- Front end of a 750 W servo motor that stands on a gearbox. Datum: its mounting face and the motor's axis, heights upward.
- Gearbox flange below: 110 mm square, recess 80 mm across and 4 mm deep, four M6 threads at (±46, ±37.5), 10.5 mm deep.
- Shaft: 6204 bearing (20 x 47 x 14), lower face at 4 mm, which fixes the shaft lengthwise. Oil mist must stay below it.
- Motor body above: 86 mm square with its corners cut off, which leaves flats 53 mm wide and room for the M6 screws' heads; bore 73 mm, drawn down by four M4 tie bolts at (±30, ±30). The joint must be watertight.
- Drive housing in front, against a plane 55 mm from the axis: two M4 screws at ±47.5 mm, 5.5 mm up. Its rails fill the front corners beyond ±51.5 mm, back to 43.3 mm from the axis.
- 5.7 Nm peak torque. 4,000 a year.

A 10 mm plate suits everything that meets here: M6 x 20 screws reach 10 mm into the gearbox flange, and the drive's M4 threads fit into its front edge, 10.2 mm deep.

The bearing needs more height than the plate has. A hub rises to 18 mm inside the motor and holds the ring over its full 14 mm. Its seat is bored 0.02 mm under size, so the pressed ring fixes the shaft while the motor is cold. Aluminium outgrows steel by about 0.01 mm per metre and degree, so some 43 °C of warming uses up the 0.02 mm, and the press alone would free the ring. It is therefore pressed in with retaining compound, on a degreased seat: over some 1,900 mm² even 5 N/mm² of bond holds 9 kN, far beyond any push along this shaft. Below it a Ø30 bore takes a 20 x 30 x 5 lip seal.

Spigots of Ø80 below and Ø73 above centre the motor. Around the upper one a groove 1.15 mm deep squeezes a 1.5 mm O-ring by 0.35 mm. The front corners are cut back to 51.2 and 43 mm, 0.3 mm clear of the rails.

Die-cast A380 lets the underside be cored to a 3.5 mm skin between ribs and bosses. Turning then finishes faces and seats.

CAD program (CadQuery, mm):

```python
"""Motor flange."""

import math
import cadquery as cq

PITCH = {3: 0.5, 4: 0.7, 5: 0.8, 6: 1.0, 8: 1.25, 12: 1.5, 16: 1.5}
TAP_DRILL = {3: 2.5, 4: 3.3, 5: 4.2, 6: 5.0, 8: 6.8, 12: 10.5, 16: 14.5}
CLEARANCE = {3: 3.4, 4: 4.5, 5: 5.5, 6: 6.6}
DRILL_POINT = 140
SIDES = (1, -1)
STOCK, LEAD_IN = 0.5, 0.5  # die castings: machining stock; chamfer of seats
B6204 = (20, 47, 14, 28.6)
MOTOR_SEAL = (20, 30, 5)
N7 = 0.02
MOTOR_SEAT = B6204[1] - N7  # the ring is pressed in with retaining compound, which holds it in a warm motor
OUTPUT_Z = 60
INPUT_Z = 62
FLANGE_W = 110
FLANGE_CORNER = 4
FLANGE_WALL = 3.5
INPUT_H = 20
MOTOR_PILOT_D, MOTOR_PILOT = 80, 3
MOTOR_SCREWS = [(sx * 46, sy * 37.5) for sx in SIDES for sy in SIDES]
MOTOR_Z = OUTPUT_Z + INPUT_Z + INPUT_H
MOTOR_FLANGE_T = 10
MOTOR_EDGE = 0.8
BODY_BORE = 74
BODY_STEP = 73
BODY_PILOT = 3
TIE = 30
BODY_GROOVE = (75, 79, 1.15)
FRONT_BEARING_Z = 4
NOTCH_X, NOTCH_Y = 51.2, -43  # the flange's front corners make way for the drive's rails
DRIVE_Z = 143
DEEP_DRAFT = 1
FOOT_SCREWS = [(s * 47.5, 4.5) for s in SIDES]


def square_of(half):
    return [(a * half, b * half) for a, b in ((1, 1), (-1, 1), (-1, -1), (1, -1))]


def sectors(r0, r1, rib):
    """Ring pockets between six radial ribs."""
    shape = cq.Sketch().circle(r1).circle(r0, mode="s")
    for angle in (0, 60, 120):
        shape = shape.rect(2 * r1 + 4, rib, angle=angle, mode="s")
    return shape.clean()


def turned(profile, ring=False):
    """Revolves a profile of (radius, height) about the z axis; unless it is a ring, it closes on the axis."""
    points = list(profile)
    if not ring:
        points = [(0, profile[0][1]), *points, (0, profile[-1][1])]
    return cq.Workplane("XZ").polyline(points).close().revolve(360, (0, 0, 0), (0, 1, 0))


def turned_off(contour, free_end):
    """The stock between a turned contour and the free end."""
    return turned([*contour, (contour[-1][0], free_end), (contour[0][0], free_end)], ring=True)


def drill_depth(size, depth):
    return round(depth + 1.5 * PITCH[size] + 0.15, 1)


def point_of(d):
    return d / 2 / math.tan(math.radians(DRILL_POINT / 2))


def seat(d, mouth, end):
    """The contour of a bore from its chamfered mouth to its end."""
    return [(d / 2 + LEAD_IN, mouth), (d / 2, mouth + math.copysign(LEAD_IN, end - mouth)), (d / 2, end)]


def pilot(d, tip, root):
    """The contour of a spigot from its chamfered tip to its root."""
    return [(d / 2 - LEAD_IN, tip), (d / 2, tip + math.copysign(LEAD_IN, root - tip)), (d / 2, root)]


FLANGE_REACH = FLANGE_W / math.sqrt(2)


def flange_pockets():
    """What is cored out of a square flange, round its pilot and its screws' bosses."""
    half = FLANGE_W / 2
    inner = half - FLANGE_WALL
    notch = NOTCH_X - 8
    return (
        cq.Sketch()
        .rect(2 * inner, 2 * inner)
        .vertices().fillet(2).reset()
        .circle(MOTOR_PILOT_D / 2 + FLANGE_WALL, mode="s")
        .rect(FLANGE_W, 3, mode="s")
        .rect(3, FLANGE_W, mode="s")
        .push([(x + math.copysign(5.75, x), y) for x, y in MOTOR_SCREWS])
        .slot(22 - 10.5, 10.5, mode="s").reset()
        .push(square_of(TIE)).circle(9 / 2, mode="s").reset()
        .push([(s * (notch + half) / 2, -(half + 37) / 2) for s in SIDES])
        .rect(half - notch, half - 37, mode="s").reset()
        .clean()
    )


HUB_TOP = FRONT_BEARING_Z + B6204[2]
MOTOR_UNDER = [(MOTOR_SEAL[1] / 2 - 1.5, -MOTOR_PILOT), *pilot(MOTOR_PILOT_D - 0.04, -MOTOR_PILOT, 0), (FLANGE_REACH, 0)]
MOTOR_UPPER = [(BODY_BORE / 2 - 5, MOTOR_FLANGE_T + BODY_PILOT), *pilot(BODY_STEP - 0.04, MOTOR_FLANGE_T + BODY_PILOT, MOTOR_FLANGE_T), (FLANGE_REACH, MOTOR_FLANGE_T)]
MOTOR_BORE = seat(MOTOR_SEAT, HUB_TOP, FRONT_BEARING_Z)
MOTOR_SEAL_BORE = seat(MOTOR_SEAL[1], -MOTOR_PILOT, FRONT_BEARING_Z)
FLANGE_FOOT_HOLES = [(x, DRIVE_Z + h - MOTOR_Z) for x, h in FOOT_SCREWS]
FOOT_TAP = 10.2


def motor_flange_casting():
    half = FLANGE_W / 2
    right = [(NOTCH_X, -half - STOCK), (NOTCH_X, NOTCH_Y), (half, NOTCH_Y), (half, half)]
    left = [(-x, y) for x, y in reversed(right)]
    plate = cq.Sketch().polygon([*right, *left, right[0]]).vertices(">Y").fillet(FLANGE_CORNER).reset()
    base = cq.Workplane("XY", origin=(0, 0, -STOCK))
    pocket_depth = MOTOR_FLANGE_T - FLANGE_WALL + STOCK
    return (
        base.placeSketch(plate).extrude(MOTOR_FLANGE_T + 2 * STOCK, taper=DEEP_DRAFT)
        .union(turned([(40.3, -MOTOR_PILOT - STOCK), (40.5, 0)]))
        .union(turned([(37, MOTOR_FLANGE_T), (36.8, MOTOR_FLANGE_T + BODY_PILOT + STOCK), (33.7, MOTOR_FLANGE_T + BODY_PILOT + STOCK), (33.5, MOTOR_FLANGE_T)], ring=True))
        .union(turned([(27.5, MOTOR_FLANGE_T), (27.2, HUB_TOP)]))
        .cut(turned([(21.8, -MOTOR_PILOT - STOCK), (36.3, -MOTOR_PILOT - STOCK), (36.2, -STOCK), (22, -STOCK)], ring=True))
        .cut(base.placeSketch(sectors(27, 36, 3)).extrude(pocket_depth, taper=3))
        .cut(base.placeSketch(flange_pockets()).extrude(pocket_depth, taper=2))
        .cut(turned([(23.2, HUB_TOP), (22.8, FRONT_BEARING_Z + STOCK), (20.5, FRONT_BEARING_Z + STOCK), (20.4, FRONT_BEARING_Z - 1), (14.7, FRONT_BEARING_Z - 1), (14.5, -MOTOR_PILOT - STOCK)]))
    )


def foot_hole(x, z, size=4, depth=FOOT_TAP):
    """A blind thread from the flange's foot, with the tap drill's run-on and its point."""
    core, bottom = TAP_DRILL[size], drill_depth(size, depth)
    return (
        cq.Workplane("XY", origin=(x, -FLANGE_W / 2, z))
        .polyline([(0, 0), (size / 2, 0), (size / 2, depth), (core / 2, depth), (core / 2, bottom), (0, bottom + point_of(core))])
        .close()
        .revolve(360, (0, 0, 0), (0, 1, 0))
    )


def make_motor_flange():
    plate = (
        cq.Workplane("XY")
        .box(FLANGE_W, FLANGE_W, MOTOR_FLANGE_T, centered=(True, True, False))
        .edges("|Z").fillet(FLANGE_CORNER)
        .faces("|Z").edges().chamfer(MOTOR_EDGE)
        .union(
            cq.Workplane("XY", origin=(0, 0, -MOTOR_PILOT - 1))
            .circle(MOTOR_PILOT_D / 2 + 1)
            .extrude(HUB_TOP + MOTOR_PILOT + 2)
        )
    )
    r0, r1, groove = BODY_GROOVE[0] / 2, BODY_GROOVE[1] / 2, MOTOR_FLANGE_T - BODY_GROOVE[2]
    flange = (
        motor_flange_casting()
        .cut(turned_off(MOTOR_UNDER, -MOTOR_PILOT - 2))
        .cut(turned_off(MOTOR_UPPER, HUB_TOP))
        .cut(turned(MOTOR_BORE))
        .cut(turned(MOTOR_SEAL_BORE))
        .cut(turned([(r0, groove), (r1, groove), (r1, MOTOR_FLANGE_T), (r0, MOTOR_FLANGE_T)], ring=True))
        .cut(cq.Workplane("XY").center(0, -FLANGE_W / 2 - 0.5).rect(2 * NOTCH_X + 2, 1).extrude(MOTOR_FLANGE_T))
        .intersect(plate)
        .cut(cq.Workplane("XY").pushPoints(MOTOR_SCREWS).circle(CLEARANCE[6] / 2).extrude(MOTOR_FLANGE_T))
        .cut(cq.Workplane("XY").pushPoints(square_of(TIE)).circle(4 / 2).extrude(MOTOR_FLANGE_T))
    )
    for x, z in FLANGE_FOOT_HOLES:
        flange = flange.cut(foot_hole(x, z))
    return flange


result = make_motor_flange()
```
